The front of a weight bench rests on a crosswise foot tube, and this leg joins that tube to a mounting plate under the spine. Measure from the foot tube's axis, which is 37 mm above the floor.

- Foot tube: 60 mm in diameter, steel.
- Mounting plate: level steel, 120 mm long by 50 mm wide. Its underside is 296 mm above the datum and its centre 171 mm behind it.
- Two M8 nuts on 16 mm washers sit under the plate, on its centreline, 45 mm ahead of and behind its centre. They must stay reachable.
- The floor pushes up with at most 1,430 N: a user on the front of the seat, loaded training plates and the bench itself.
- 4,000 a year.

The plate lies 171 mm behind the foot, so the leg leans 60° from the floor and works mainly in bending. At the top that is 1,430 N x 0.171 m = 245 N m.

A 45 x 45 x 2 square tube in S235 has about 4,500 mm³ of section modulus, which gives 54 MPa. It is also 2.5 mm narrower than the plate on each side, which leaves a ledge for the weld.

The top is cut at 30° to lie flat under the plate. There the tube covers 52 mm of the plate's length, and each washer stays 11 mm clear of it. The bottom is coped to a 30 mm radius, so it wraps the foot tube and can be welded all round.

Sawing, coping and welding are all it needs before powder coating.

The model, in FreeCAD:

```python
"""Front leg, drawn lying along x from the foot tube's axis; in the bench +x points rearward and is raised by 60°."""

from math import radians, sin, tan

import FreeCAD as App
import Part
from FreeCAD import Vector

BEAM = (50, 50, 2)
LEG_TUBE = (45, 45, 2)
FOOT_TUBE = (60, 1.5)
CAP_D = 74
FOOT_Z = CAP_D / 2
BEAM_Z = 364
BEAM_BOTTOM = BEAM_Z - BEAM[1] / 2
LEG_RAKE = 60
FLANGE_T = 6
LEG_RUN = (BEAM_BOTTOM - FLANGE_T - FOOT_Z) / sin(radians(LEG_RAKE))


def rounded_bar(w, h, radius, start, length):
    """Solid bar along x, centred on the axis, with its long edges rounded."""
    bar = Part.makeBox(length, w, h, Vector(start, -w / 2, -h / 2))
    long_edges = [e for e in bar.Edges if abs(e.tangentAt(e.FirstParameter).x) > 0.9]
    return bar.makeFillet(radius, long_edges)


def box_tube(section, start, end, start_bevel=0, end_bevel=0):
    """Rectangular tube along x; a bevel leans the cut's top toward +x."""
    w, h, wall = section
    length = end - start + 2 * h
    outer = rounded_bar(w, h, 2 * wall, start - h, length)
    bore = rounded_bar(w - 2 * wall, h - 2 * wall, wall, start - h, length)
    start_lean = h * tan(radians(start_bevel))
    end_lean = h * tan(radians(end_bevel))
    outline = Part.makePolygon([
        Vector(start - start_lean, -w, -h),
        Vector(end - end_lean, -w, -h),
        Vector(end + end_lean, -w, h),
        Vector(start + start_lean, -w, h),
        Vector(start - start_lean, -w, -h),
    ])
    side = Part.Face(outline).extrude(Vector(0, 2 * w, 0))
    return outer.cut(bore).common(side)


foot_hole = Part.makeCylinder(
    FOOT_TUBE[0] / 2, 2 * LEG_TUBE[0], Vector(0, LEG_TUBE[0], 0), Vector(0, -1, 0)
)

result = box_tube(LEG_TUBE, 0, LEG_RUN, 0, LEG_RAKE - 90).cut(foot_hole)
Part.show(result)
```
